Two hundred a year of a rear closure are needed for a round underwater camera housing. The housing is anodised aluminium, 58 mm bore and 66 outside. Its mouth can be machined to suit the joint, up to 11 mm deep.

Datum: the housing's end face, on its axis.

- Seal against 3.02 MPa of sea water, -10 to 50 °C.
- The closure carries a cable and wired electronics, so it must go in without turning, and in one angular position only.
- Cable entry on the axis: M10 x 1, 7 mm of thread, with a 15 mm washer outside. The cable leaves sideways, toward +x.
- Inside: a 54 mm round board on 6 mm posts with M3 studs, four on a 42 mm circle at 45°.
- Outside: a zinc anode, 10 mm across, on an M4 stud 5 long. It must protect the housing too.
- It is opened for repair with hand tools.

A screwed-in cap would twist the wiring, so this one is a plug that slides straight in. It is turned from 6061-T6, matching the housing, and hard anodised.

From the inside out it has a 7 mm spigot with the O-ring, an 8 mm neck and a 5 mm flange of 66 diameter. The groove leaves 1.2 mm for a 1.5 mm cord, a squeeze of a fifth. The sea pushes the cap in with 3.02 x π x 29² = 8 kN, which the flange passes to the housing's end.

Three M3 screws enter the neck from the side, at 90, 215 and 300°. The uneven spacing allows one position only. The neck is 0.5 mm larger in radius than the spigot, so the O-ring passes the housing's screw holes without rubbing.

The cable's thread is on the axis. The anode sits at (8, 12), clear of the washer and of the cable. Four M3 threads inside take the board's posts.

The hard coat insulates: coated all over, cap and housing would both be cut off from the zinc. So the anode's M4 thread, the three M3 threads in the neck and the seats of their screws' heads in the housing are masked before anodising. Through this bare metal and the screws, the anode protects both parts.

The model, in OpenSCAD:

```openscad
// Camera cap.

$fn = 96;

PITCH = [[2, 0.4], [2.5, 0.45], [3, 0.5], [4, 0.7], [5, 0.8], [6, 1], [10, 1]];
GLAND_DEPTH = 1.2;
GLAND_WIDTH = 2.1;
PORT_D = 10;  // M10 x 1 cable entry
FINE_PITCH = 1;
SPIGOT_PLAY = 0.06;  // a side, half of which the hard coat takes
ANODE_TAP = 6.2;
CAMERA_R = 33;
CAMERA_BORE = 58;
CAMERA_POSTS = 21;
// lengths of neck, sealing spigot and flange; the neck's step over the bore
CAP_NECK = 8;
CAP_SPIGOT = 7;
CAP_FLANGE = 5;
NECK_STEP = 0.5;
NECK_SCREWS = [90, 215, 300];
NECK_SCREW_Z = 4.7;
NECK_TAP = 6.6;
CAP_PORT_TAP = 8.5;
CAP_POST_TAP = 5.8;
CAP_ANODE = [8, 12];
CAP_INSIDE = -CAP_NECK - CAP_SPIGOT;
eps = 0.01;

// A hole that goes in against z from the origin.
module drill(diameter, depth) {
    translate([0, 0, -depth])
        cylinder(d = diameter, h = depth + eps);
}

// A tapped hole at the major diameter; a blind one is drilled two pitches deeper.
module tap(size, depth, blind = true) {
    drill(size, depth);
    if (blind) {
        pitch = lookup(size, PITCH);
        drill(size - pitch, depth + 2 * pitch);
    }
}

// Corners of an O-ring groove in a spigot, from z on.
function gland(radius, floor, z) =
    [[radius, z], [floor, z], [floor, z + GLAND_WIDTH], [radius, z + GLAND_WIDTH]];

// An end cap with its O-ring groove: the flange stands on z = 0, neck and spigot point to -z.
module cap_profile(bore, radius) {
    spigot = bore / 2 - SPIGOT_PLAY;
    end = CAP_INSIDE;
    port = (PORT_D - FINE_PITCH) / 2;
    polygon(concat(
        [[port, end], [spigot - 0.5, end], [spigot, end + 0.5]],
        gland(spigot, bore / 2 - GLAND_DEPTH, end + 1.5),
        [
            [spigot, 0.5 - CAP_NECK],
            [spigot + NECK_STEP, 1 - CAP_NECK],
            [spigot + NECK_STEP, 0],
            [radius, 0],
            [radius, CAP_FLANGE - 0.8],
            [radius - 0.8, CAP_FLANGE],
            [port, CAP_FLANGE]
        ]
    ));
}

// Places of the screws round the neck, each looking outward.
module neck_screws(radius) {
    for (a = NECK_SCREWS)
        rotate([0, 0, a])
            translate([radius, 0, -NECK_SCREW_Z])
                rotate([0, 90, 0])
                    children();
}

module cap() {
    difference() {
        rotate_extrude($fn = 192)
            cap_profile(CAMERA_BORE, CAMERA_R);

        translate([0, 0, CAP_FLANGE])
            tap(PORT_D, CAP_PORT_TAP, blind = false);

        for (a = [45 : 90 : 315])
            rotate([0, 0, a])
                translate([CAMERA_POSTS, 0, CAP_INSIDE])
                    rotate([180, 0, 0])
                        tap(3, CAP_POST_TAP);

        neck_screws(CAMERA_BORE / 2 + NECK_STEP)
            tap(3, NECK_TAP);

        translate([CAP_ANODE[0], CAP_ANODE[1], CAP_FLANGE])
            tap(4, ANODE_TAP);
    }
}

cap();
```
